Design the bearing housing on which a desk fan's plastic torso sweeps. It turns round a fixed 14 mm stud on two flanged plastic bushes, 17 mm outside and 6.5 long, with 21 mm flanges 1.5 thick. Heights count from the washer that carries the lower flange. A fixed stop plate begins at 51.2 mm and is 3 mm thick; its notch, to the right as seen from the front and between radii of 10.4 and 13.8 mm, lets a 5 mm wide lug swing 37.5 degrees each way. An arm rubs on top of that plate; its hub is 21 mm across, and it points to the left, away from the notch. The torso's four 2.9 mm screws come from behind at 18 mm to each side of the axis, at heights of 16 and 38 mm, and their seats lie 5 mm behind it. Fan blades pass 17 mm ahead of the axis. A hand on the head puts in 30 N, 276 mm above the washer. 40,000 are made a year.

The push sets the shape. It loads the bushes with a couple, so they sit at the very ends of a 47.7 mm tube, 41 mm apart between their middles; the upper one then carries 30 × 271 / 41 = 200 N. With 0.5 mm of end play the two flanges fill the rest of the height.

The tube is 21 mm outside and bored to 17, a 2 mm wall. A 2 mm web with ribs carries four bosses out to the screws. Each screw sees about 30 × 249 / (2 × 22) = 170 N, so its hole runs 10 mm deep in metal.

A 5 mm fin on one side rises past the tube into the plate's notch, and ends 0.2 mm under the arm. When the torso is lifted through its 0.5 mm of end play, the fin rises past the arm's underside, but it starts at a radius of 11 mm and so stands 0.5 mm clear of the arm's hub.

All this is one zinc die casting. Cores from both ends need draft, so the bore is cast small, 16.4 mm at its ends and 15.6 in the middle. That leaves up to 1.4 mm on the diameter, too much for a reamer, so it is bored right through in one setting, which puts both bushes in line.

CAD program (build123d, mm):

```python
"""Swivel. z = 0 lies 94 mm above the washer, on the sweep's axis; x points to the right as seen from the front, and y backward.
As cast, its bore is cored small"""

from build123d import *

DRAFT = 1.0
BOSS_D = 6.0
PILOT_D = 2.3
TILT_Z = 34
FAN_Z = 150
HIP_TOP = 21
SHIM = (14.1, 20, 1)  # DIN 988
SWIVEL_D = 21
BUSH_D = 17
BUSH_FLANGE = 1.5
STOP_LUG = (11, 14, 5)
STOP_T = 3
SWIVEL_SCREWS, SWIVEL_SEAT = [(s * 18, z) for s in (-1, 1) for z in (-56, -78)], 5
CRANK_Z = -27
CRANK_H = 7.5
LINK_T = 1.5
ARM_T = 2
EYE_FLANGE = 0.8
LINK_Z = CRANK_Z - CRANK_H - 0.1 - EYE_FLANGE - LINK_T
ARM_Z = LINK_Z - EYE_FLANGE - 0.1 - ARM_T
STOP_Z = ARM_Z - STOP_T
SWIVEL_LOW, SWIVEL_HIGH = TILT_Z + HIP_TOP + SHIM[2] + BUSH_FLANGE - FAN_Z, STOP_Z - 0.5 - BUSH_FLANGE
SIDES = (-1, 1)
CUT = Mode.SUBTRACT


def level(z):
    """The plane z; it looks up."""
    return Plane.XY.offset(z)


def across(y):
    """The plane y, with x and z as its axes; it looks forward."""
    return Plane.XZ.offset(-y)


def circles(plane, d, spots=((0, 0),), bore=0):
    with BuildSketch(plane) as sketch:
        with Locations(*spots):
            Circle(d / 2)
            if bore:
                Circle(bore / 2, mode=CUT)
    return sketch.sketch


def bars(plane, w, h, spots=((0, 0),), r=0):
    with BuildSketch(plane) as sketch:
        with Locations(*spots):
            RectangleRounded(w, h, r) if r else Rectangle(w, h)
    return sketch.sketch


def figure(plane, points, r=0, grow=0):
    with BuildSketch(plane) as sketch:
        Polygon(*points, align=None)
        if grow:
            offset(amount=grow, kind=Kind.INTERSECTION)
        if r:
            fillet(sketch.vertices(), r)
    return sketch.sketch


def drafted(sketch, depth, draft=DRAFT, mode=Mode.ADD):
    """Extrudes a sketch with draft: its walls lean in on the way, or out if the draft is negative."""
    solids = []
    for face in sketch.faces():
        way = face.normal_at() * (1 if depth > 0 else -1)
        solid = Solid.extrude(face, way * abs(depth))
        walls = [f for f in solid.faces() if abs(f.normal_at().dot(way)) < 0.5]
        solids.append(solid.draft(walls, Plane(face.center(), z_dir=way), draft))
    add(solids, mode=mode)


cast = False

middle, levels = (SWIVEL_LOW + SWIVEL_HIGH) / 2, sorted({z for _, z in SWIVEL_SCREWS})
(inner, outer, _), root, top = STOP_LUG, BUSH_D / 2 + 0.5, ARM_Z - 0.2
lug = [(root, levels[1]), (outer, levels[1]), (outer, top), (inner, top), (inner, SWIVEL_HIGH), (root, SWIVEL_HIGH)]
with BuildPart() as swivel:
    extrude(circles(level(SWIVEL_LOW), SWIVEL_D), SWIVEL_HIGH - SWIVEL_LOW)
    for depth in SIDES:
        drafted(bars(across(0), 2 * SWIVEL_SCREWS[2][0] + BOSS_D + 2, levels[1] - levels[0] + BOSS_D + 2, [(0, sum(levels) / 2)], BOSS_D / 2 + 1), depth, 3)
        drafted(bars(across(0), 2 * SWIVEL_SCREWS[2][0], 2, [(0, z) for z in levels]), depth * (SWIVEL_SEAT - 1), 2)
        drafted(circles(across(0), BOSS_D + 0.6, SWIVEL_SCREWS), depth * SWIVEL_SEAT, 2)
        drafted(figure(across(0), lug), depth * STOP_LUG[2] / 2)
    drafted(circles(across(SWIVEL_SEAT), PILOT_D + 0.45, SWIVEL_SCREWS), 2 * SWIVEL_SEAT, 1.4, CUT)
    for z in (SWIVEL_LOW, SWIVEL_HIGH):
        drafted(circles(level(z), BUSH_D - 0.6), middle - z, mode=CUT)
    if not cast:
        extrude(circles(level(SWIVEL_LOW), BUSH_D), SWIVEL_HIGH - SWIVEL_LOW, mode=CUT)

result = swivel.part
```
